This is the removable side of a toy robot's gearbox, and the gears must stay visible through it. Measure x from the seam, and y and z from midway between the lower crank wheels. Four wheels with 14.6 mm journals turn in it at (±12.6, 16) and (±16.2, 0); their 16.1 mm flanges end at x = 12.1, and a held leg loads one with 28 N. Two 1.5 mm rods end at x = 12, at (-2.4, 11.05) and (0, 18.5), with gears up to x = 6.75 and 10.1. Screws of 2 mm, with heads 3.8 wide and 1.7 high, enter at (±22.4, 9.8) and (5.8, 8), where the other half's posts end at x = 9. Idlers with 4.6 mm bores turn round the outer two. A battery box brings end tabs from z = -6 to -4.6, which reach x = 3.8 and y = ±27, and a 7 mm side lug whose neck passes out through this wall below z = -4.5; the neck is 8.4 mm wide up to z = -6 and narrows to 6.6 mm at its top. Leg bars sweep past at x = 14.7. We need 100,000 a year, and the rims are oiled.

The wall has to be a bearing plate, a gear case and a window in one, so I mould it in clear ABS. Every opening, post and socket points along x, and a plain two-part mould makes it without slides.

The wall is 1.2 mm thick. Raised rims take the wheel openings out to x = 13.4, which leaves about 0.9 mm of bearing length. At 28 N that is 28 / (14.6 × 0.9) = 2.1 MPa. The openings are 14.8 mm, for 0.2 mm of play, and a recessed face at x = 12.2 takes the flanges.

The rod sockets are 1.53 mm with chamfered mouths, because this half must find both rods blind. Short posts meet the other half's at x = 9. The screw heads sit at 12.45 and end near 14.1, clear of the leg bars. Two ribs at each end form a 1.6 mm groove for the box's tabs, and a notch in the lower edge lets its lug out.

CAD program (FreeCAD, mm):

```python
"""Closing half."""

import math
import FreeCAD as App
import Part
from FreeCAD import Vector

UPPER, LOWER = (12.6, 16), (16.2, 0)  # crank wheels
BETWEEN = ((UPPER[0] + LOWER[0]) / 2, (UPPER[1] + LOWER[1]) / 2)  # midway between the wheels
IDLER = ((UPPER[0] + LOWER[0] + UPPER[1]) / 2, (UPPER[1] + LOWER[0] - UPPER[0]) / 2)  # square to both wheels
DRAFT = 0.6
LEAD_IN = 0.3
CRANK_MODULE = 0.5
WHEEL_TEETH = 30
MODULE, SHIFT = 0.4, 0.25  # reduction gears; SHIFT is how far their rings are shifted in, in modules
PINION_TEETH = 9
RING_TEETH = 30
OUTPUT_TEETH = 34
PINION_SHIFT = 0.4
ROD_D = 1.5
LONG_ROD = 22
GEAR_BORE = 1.56
STAGE = MODULE * ((RING_TEETH + PINION_TEETH) / 2 + PINION_SHIFT - SHIFT) - (GEAR_BORE - ROD_D) / 2  # centre distance; the bores' play opens it
ROD_STAGGER = 2.4
ROD_SEAT_D = 3.6
ROD_ENDS = (-10, LONG_ROD - 10)
MESH_SPREAD = 360 * 14 / (RING_TEETH + OUTPUT_TEETH)  # a whole number of teeth, so that both output gears mesh in step
HIGH_ROD = (0, UPPER[1] + UPPER[0] / math.tan(math.radians(MESH_SPREAD)))
LOW_ROD = (-ROD_STAGGER, HIGH_ROD[1] - math.sqrt(STAGE**2 - ROD_STAGGER**2))
DOUBLE_L = 6.6
END_PLAY = 0.15
STACK_X = [-6.6 + k * (DOUBLE_L + END_PLAY) / 2 for k in range(4)]  # ring faces of the double gears
WHEEL_X = 10.2
TEETH_W = 1.5
WHEEL_FLOAT = 0.1
THRUST_D, THRUST_T = CRANK_MODULE * (WHEEL_TEETH + 2), 0.4  # a flange beside the teeth takes thrust and tilt
HALF_W, WALL, RIM_X, BAND_X = 13, 1.2, 13.4, 7.6
BODY_BOTTOM = -9
BAND = [(28.5, -9), (29, -3), (31.5, 2), (31.5, 8), (29.5, 13), (26, 19.5), (19, 24.8), (12, 26.5)]  # outline at the seam
FLANK = [(25.5, -9), (26, -3.4), (27, 1), (27, 7), (24, 11), (18, 17), (14, 22.5), (10.5, 25.5)]  # outline of the side wall
BARREL_R, PAD_R, RIM_R, OPENING_D = 9.6, 6.1, 8.7, 14.8
THRUST_X = WHEEL_X + TEETH_W + THRUST_T + WHEEL_FLOAT  # the faces that the wheels' flanges run on
NOTCH = [(6.25, -9), (3.5, -4.3)]  # lets out the battery box's lugs
THIRD_SCREW = (5.8, 8)
SCREWS = [(-IDLER[0], IDLER[1]), IDLER, THIRD_SCREW]
POST_D, POST_JOINT, SCREW_SEAT = 4.4, 9, 12.45  # screw posts, and x where they meet and where the heads sit
SCREW_CLEAR = 2.2
EYELET, EYELET_D, EYELET_T = (30.8, -5.5), 4.6, 1.2
BOX_L = 25.7
BOX_PARTING = -6
TAB_T = 1.4


def both_ways(half):
    """A whole outline from its half on the positive side of the first axis."""
    return half + [(-u, v) for u, v in reversed(half) if u]


def inset(half, wall):
    """An open half outline, moved inward (to its left) by a wall."""
    normals = [Vector(a[1] - b[1], b[0] - a[0], 0).normalize() for a, b in zip(half, half[1:])]
    moved = [Vector(p[0], p[1], 0) + (m + n) * (wall / (1 + m.dot(n))) for p, m, n in zip(half, [normals[0], *normals], [*normals, normals[-1]])]
    return [(p.x, p.y) for p in moved]


def outline(points, x):
    """A closed polygon of (y, z) points at x."""
    return Part.makePolygon([Vector(x, u, v) for u, v in [*points, points[0]]])


def oblong(u0, u1, v0, v1, x):
    return outline([(u0, v0), (u1, v0), (u1, v1), (u0, v1)], x)


def discs(diameter, places, x, length, taper=0.0, facing=BETWEEN):
    """Round bars along the x axis, narrowing by the taper, with their seam edges facing a point on their own side."""
    bars = []
    radius, height = diameter / 2, abs(length)
    axis = Vector(math.copysign(1, length), 0, 0)
    for u, v in places:
        if taper:
            bar = Part.makeCone(radius, radius - height * math.tan(math.radians(taper)), height)
        else:
            bar = Part.makeCylinder(radius, height)
        seam = Vector(0, math.copysign(facing[0], u) - u, facing[1] - v).normalize()
        bar.Placement = App.Placement(Vector(x, u, v), App.Rotation(seam, axis.cross(seam), axis, "ZXY"))
        bars.append(bar)
    return bars


def mirrored(place):
    return [place, (-place[0], place[1])]


def hull(wall=0.0):
    """The faceted outside of a body half, or with wall the room in it; both reach past the open bottom."""
    lean = math.tan(math.radians(1))
    rows = [(0, BAND, wall), (BAND_X - wall / 3, BAND, wall + BAND_X * lean), (HALF_W - wall, FLANK, wall * 0.55)]
    sections = []
    for x, half, inward in rows:
        moved = inset(half, inward)
        bottom = BODY_BOTTOM + (x * math.tan(math.radians(DRAFT)) if wall == 0 else x / 10 - 3)
        # the lowest facet runs on by a tenth of its height
        foot = (1.1 * moved[0][0] - 0.1 * moved[1][0], 1.1 * bottom - 0.1 * moved[1][1])
        sections.append(outline(both_ways([foot, *moved[1:-1], (moved[-1][0], half[-1][1] - inward)]), x))
    body = Part.makeLoft(sections, True, True)
    body = body.fuse(discs(2 * (BARREL_R - wall) + 0.3, mirrored(UPPER), 0, HALF_W - wall, DRAFT)).removeSplitter()
    return body.fuse(discs(2 * (PAD_R - wall) + 0.3, mirrored(IDLER), 0, HALF_W - wall, DRAFT)).removeSplitter()


def post(half, place, diameter, end):
    """Adds a drafted boss from the inside of the side wall to x = end."""
    return half.fuse(discs(diameter, [place], HALF_W - WALL, end - HALF_W + WALL, DRAFT)).removeSplitter()


def rod_seat(half, place, end, rod_end, play):
    """Adds a boss up to x = end, with a socket that is straight at its bottom and opens toward a chamfered mouth."""
    half = post(half, place, ROD_SEAT_D, end)
    bore, straight = ROD_D + play, min(2.8, rod_end - end - LEAD_IN - 0.1)
    half = half.cut(discs(bore, [place], rod_end, -straight))
    mouth = [(bore, rod_end - straight), (bore + 0.1, end + LEAD_IN), (bore + 2 * LEAD_IN, end)]
    for (d0, x0), (d1, x1) in zip(mouth, mouth[1:]):
        half = half.cut(Part.makeCone(d0 / 2, d1 / 2, x0 - x1, Vector(x0, *place), Vector(-1, 0, 0)))
    return half


def body_half():
    """What both halves share: wall, wheel openings, notch, grooves for the battery box and eyelets."""
    wheels = mirrored(UPPER) + mirrored(LOWER)
    # drafted flat bottom
    slope = math.tan(math.radians(DRAFT))
    below = [(-1, BODY_BOTTOM - slope), (15, BODY_BOTTOM + 15 * slope), (15, -20), (-1, -20), (-1, BODY_BOTTOM - slope)]
    below = Part.Face(Part.makePolygon([Vector(x, -40, z) for x, z in below])).extrude(Vector(0, 80, 0))
    half = hull().cut(below)

    half = half.fuse(discs(2 * RIM_R, wheels, HALF_W, RIM_X - HALF_W)
                     + discs(2 * PAD_R - 1.6, mirrored(IDLER), HALF_W, RIM_X - HALF_W)).removeSplitter()
    half = half.fuse(discs(EYELET_D, mirrored(EYELET), 0, EYELET_T, facing=(0, EYELET[1]))).removeSplitter()
    half = half.cut(hull(WALL))
    for way in (-1, 1):
        for z in (BOX_PARTING - 1.2, BOX_PARTING + TAB_T + 0.1):  # the groove's two ribs
            rib = [oblong(way * (BOX_L + 0.2 - t), way * y, z - t, z + 1.1 + t, x) for x, y, t in ((0, 28.2, 0), (BAND_X, 28, 0.08), (HALF_W - 2, 26.3, 0.12))]
            half = half.fuse(Part.makeLoft(rib, True, True)).removeSplitter()
    half = half.cut(discs(OPENING_D, wheels, RIM_X, HALF_W - WALL - RIM_X))
    half = half.cut(discs(THRUST_D + 0.6, wheels, THRUST_X, HALF_W - WALL - THRUST_X))  # seats for the flanges
    half = half.cut(discs(OPENING_D + 0.4, wheels, THRUST_X, 0.25, 45))  # lead-in for the journals
    half = half.cut(Part.Face(outline(both_ways(NOTCH), HALF_W - WALL)).extrude(Vector(2 * WALL, 0, 0)))
    half = half.cut(discs(2, mirrored((EYELET[0] + 0.1, EYELET[1])), 0, EYELET_T))
    return half.removeSplitter()


half = body_half()
half = rod_seat(half, LOW_ROD, STACK_X[2] + DOUBLE_L + END_PLAY, ROD_ENDS[1] + 0.2, play=0.03)
half = rod_seat(half, HIGH_ROD, STACK_X[3] + DOUBLE_L + END_PLAY, ROD_ENDS[1] + 0.2, play=0.03)
for place in SCREWS:
    half = post(half, place, POST_D if place != THIRD_SCREW else POST_D - 0.3, POST_JOINT)
    half = half.cut(discs(SCREW_CLEAR, [place], POST_JOINT, RIM_X - POST_JOINT, DRAFT))
    head_d = 6.4 if place != THIRD_SCREW else 5
    half = half.cut(Part.makeCone(2, head_d / 2, RIM_X + 0.1 - SCREW_SEAT, Vector(SCREW_SEAT, *place), Vector(1, 0, 0)))

result = half.removeSplitter()
Part.show(result)
```
